Five cables enter a mill's control box through a notch in the rim of its bottom wall, and the gap around them must be closed against chips and fingers. The notch is 52 mm wide and reaches 7.5 mm down from the lid, which is flat and closes the rim. Measured from the notch's middle, the cables lie against the lid at -20, -10, 0, 10 and 20 mm. The one at 10 is 6 mm thick, the others 5. They arrive with plugs up to 16 mm wide already fitted. On the inside of the wall, the nut of a panel jack begins 11.8 mm below the lid. Water is not a concern. The need is 400 a year.

A plug 16 mm wide cannot pass a 5 mm hole, so the seal is a comb: each cable is pressed into its hole from the open edge, and the lid then holds it in.

EPDM sheet, 3 mm thick, bends around the cables and stands up to workshop air. It is cut by laser, which needs no tool for 400 pieces and can follow a change of cable.

Each hole is round, has its cable's diameter and touches the edge, so the cable lies level with the edge under the lid. Ribs of 4.5 to 5 mm remain between the holes.

The mouth of each hole is only 3 mm wide. A slot with sides straight up to the lid stops fingers but not all chips: each round cable leaves an open corner on either side, 2.5 to 3 mm high, that passes a chip of 0.9 to 1 mm. The lips beside the mouth bend aside for the cable, then spring back over it and fill these corners. Between the lips, a wedge at most 0.5 mm high stays open on either side of the cable's top. Chips finer than 0.4 mm can still pass there.

The seal measures 60 x 11 mm. It overlaps the notch by 4 mm at each end and 3.5 mm below, which is the land for gluing it to the inside of the wall. A height of 11 mm still clears the jack's nut by 0.8 mm.

The model, in CadQuery:

```python
"""Cable seal. Closes the case's notch round the cables; the cover lies on its edge y = 0 and holds them in."""

import cadquery as cq

SEAL = (60, 11, 3)
DRIVER_ROW, POWER_ROW = -42, -3
SOCKETS = {"supply": (2, 10, POWER_ROW), "stop": (3, -10, POWER_ROW), "X": (4, 20, DRIVER_ROW), "Y": (4, 0, DRIVER_ROW), "Z": (4, -20, DRIVER_ROW),
           "relay": (3, -27, POWER_ROW)}  # pins, x, y
CABLE_D = 5
POWER_D = 6
MOUTH = 3  # narrower than the cables, so that its lips close over them
ENTRIES = {"X": CABLE_D, "supply": POWER_D, "Y": CABLE_D, "stop": CABLE_D, "Z": CABLE_D}  # each enters the case in line with its socket

width, height, thickness = SEAL
part = cq.Workplane("XY").moveTo(0, -height / 2).rect(width, height).extrude(thickness)
for name, cable in ENTRIES.items():
    x = SOCKETS[name][1]
    mouth = cq.Workplane("XY").moveTo(x, 0).rect(MOUTH, cable).extrude(thickness)
    bore = cq.Workplane("XY").moveTo(x, -cable / 2).circle(cable / 2).extrude(thickness)
    part = part.cut(mouth).cut(bore)

result = part
```
